Two spur gears run in grease in a flat case on the side of a robot's wrist. The case is open on its outer side and needs a lid that comes off for service.

The case's rim follows two circles joined by tangents. Centre A is the datum; centre B lies 116 mm along x.
- Outer edge of the rim: radius 85.9 mm at A, 77.9 mm at B. Opening: 67 and 65 mm.
- Flat rubber gasket, 2 mm thick, to be squeezed to 1.6 mm all round.
- Sixteen M5 threads: six at radius 75 round A, every 36° from 90° to 270°; six at radius 71 round B, every 36° from 90° to −90°; four at (38.7, ±73.7) and (77.3, ±72.3).
- Grease must not leak onto food containers; spray outside.
- 300 a year.

A lid like this leaks where it bows up between its screws. The threads stand 47 mm apart at most, and I make the plate 5 mm thick: it is (5/3)³ = 4.6 times as stiff as 3 mm sheet, for little more money.

It is a flat blank, laser cut from mild steel and painted. A cast or pressed lid with a stiffening rim would need a tool and gain nothing over so short a span.

The outline repeats the rim with radii of 84 and 77.5 mm, so it stays just inside the case's edge and no lip sticks out to catch a hose. Sixteen 5.5 mm holes take the M5 screws. Between the holes and the opening at least 3 mm of gasket remains, so the grease meets an unbroken ring of rubber before it reaches a screw.

CAD program (build123d, mm):

```python
"""Side cover."""

import math
from collections import namedtuple
from build123d import *

def left(x, y=0, z=0):
    return Plane((x, y, z), x_dir=(0, 1, 0), z_dir=(-1, 0, 0))


def polar(radius, angle):
    return radius * math.cos(math.radians(angle)), radius * math.sin(math.radians(angle))


Bolts = namedtuple("Bolts", "size length plane spots grip")
METRIC = {3: (0.5, 5.5, 2.5, 3.4), 4: (0.7, 7, 3, 4.5), 5: (0.8, 8.5, 4, 5.5), 6: (1, 10, 5, 6.6), 8: (1.25, 13, 6, 9),
          10: (1.5, 16, 8, 11), 12: (1.75, 18, 10, 13.5), 16: (2, 24, 14, 17.5), 20: (2.5, 30, 17, 22)}
GASKET_SET = 1.6
THICK_SHEET = 5
Pair = namedtuple("Pair", "module pinion wheel")
SIDE_PAIR = Pair(2, 58, 58)


def centres(pair):
    return pair.module * (pair.pinion + pair.wheel) / 2


CROSS_Y = centres(SIDE_PAIR)
SIDE_RIM = -136
SIDE_DRUMS = (86, 78)  # the case's nominal radius about A and about B
SIDE_COVER_R = (SIDE_DRUMS[0] - 2, SIDE_DRUMS[1] - 0.5)
NEAR_SCREWS, FAR_SCREWS = 75, 71  # radius about A and about B
SIDE_COVER_SPOTS = (*(polar(NEAR_SCREWS, 90 + 36 * k) for k in range(6)), *((CROSS_Y + u, v) for u, v in (polar(FAR_SCREWS, 90 - 36 * k) for k in range(6))),
                    *((CROSS_Y * k / 3, side * (NEAR_SCREWS + (FAR_SCREWS - NEAR_SCREWS) * k / 3)) for k in (1, 2) for side in (1, -1)))
SIDE_COVER_BOLTS = Bolts(5, 16, left(SIDE_RIM - GASKET_SET - THICK_SHEET), SIDE_COVER_SPOTS, THICK_SHEET + GASKET_SET)
CUT = Mode.SUBTRACT


def belt_outline(first, second):
    """Two circles, about A (the origin) and about B, joined by tangents."""
    angle = math.degrees(math.acos((first - second) / CROSS_Y))
    with BuildSketch(mode=Mode.PRIVATE) as sketch:
        with BuildLine():
            near, far = CenterArc((0, 0), first, angle, 360 - 2 * angle), CenterArc((CROSS_Y, 0), second, -angle, 2 * angle)
            Line(near @ 1, far @ 0)
            Line(far @ 1, near @ 0)
        make_face()
    return sketch.sketch


def plate(sketch, thickness, *holes):
    """A flat piece; holes: (diameter, places)."""
    with BuildPart() as part:
        with BuildSketch():
            add(sketch)
            for d, spots in holes:
                with Locations(*spots):
                    Circle(d / 2, mode=CUT)
        extrude(amount=thickness)
    return part.part


def screw_holes(bolts):
    return METRIC[bolts.size][3], bolts.spots


result = plate(belt_outline(*SIDE_COVER_R), THICK_SHEET, screw_holes(SIDE_COVER_BOLTS))
```
